The back of a robot's battery box also carries its power switch, which a finger works with about 3 N. We make ten robots a year, with one cover each.

Measure from the middle of the box, seen from behind. M2 screws clamp the box at x ±45, y ±30, and their nuts sit on your piece. The bay's walls are 10 mm wide along the sides and bottom of a 100 x 70 mm outline.

The switch is centred at x -35, y 11. Its body is 8 mm wide and 13 mm tall, and with its lugs reaches 7.5 mm forward from the face it mounts on. Its flange is 23.5 mm tall, with M2 holes 19 mm apart, one above the other. The bay is 5.4 mm deep, with soft cells beside the switch.

The thickness matters here. The switch reaches 7.5 mm in from the outer face and the bay has only 5.4 mm, so the cover must take up at least 2.1 mm. Plywood of 2.7 mm leaves 0.6 mm behind the lugs.

The outline is 100 x 70 mm with 5 mm corners, flush with the walls, and the four 2.4 mm box holes lie on the walls' middle lines. The switch opening is 9 x 13.6 mm, a little clear all round. Between it and each switch hole 1.5 mm of wood remains, which is thin, but the flange bridges it and the load is only a finger's push. Everything is a through cut, so the laser finishes the piece in one step.

The part in CadQuery (millimetres):

```python
"""Battery cover."""

import cadquery as cq

PLY = 2.7  # bamboo plywood
SCREW_HOLE = 2.4
BOX_W, BOX_H, BOX_Z, BOX_R = 100, 70, 148, 5
BOX_SCREWS = [(x, z) for x in (-45, 45) for z in (-30, 30)]
SWITCH_X, SWITCH_Z, SWITCH_HOLES = 35, 159, 19
SWITCH_BODY = (8, 13, 5.5)


cover = (
    cq.Workplane("XY")
    .rect(BOX_W, BOX_H)
    .extrude(PLY)
    .edges("|Z")
    .fillet(BOX_R)
    .faces(">Z")
    .workplane(origin=(0, 0, PLY))
    .pushPoints(BOX_SCREWS)
    .hole(SCREW_HOLE)
)

cover = (
    cover.faces(">Z")
    .workplane(origin=(-SWITCH_X, SWITCH_Z - BOX_Z, PLY))
    .rect(SWITCH_BODY[0] + 1, SWITCH_BODY[1] + 0.6)
    .cutThruAll()
    .pushPoints([(0, -SWITCH_HOLES / 2), (0, SWITCH_HOLES / 2)])
    .hole(SCREW_HOLE)
)

result = cover
```
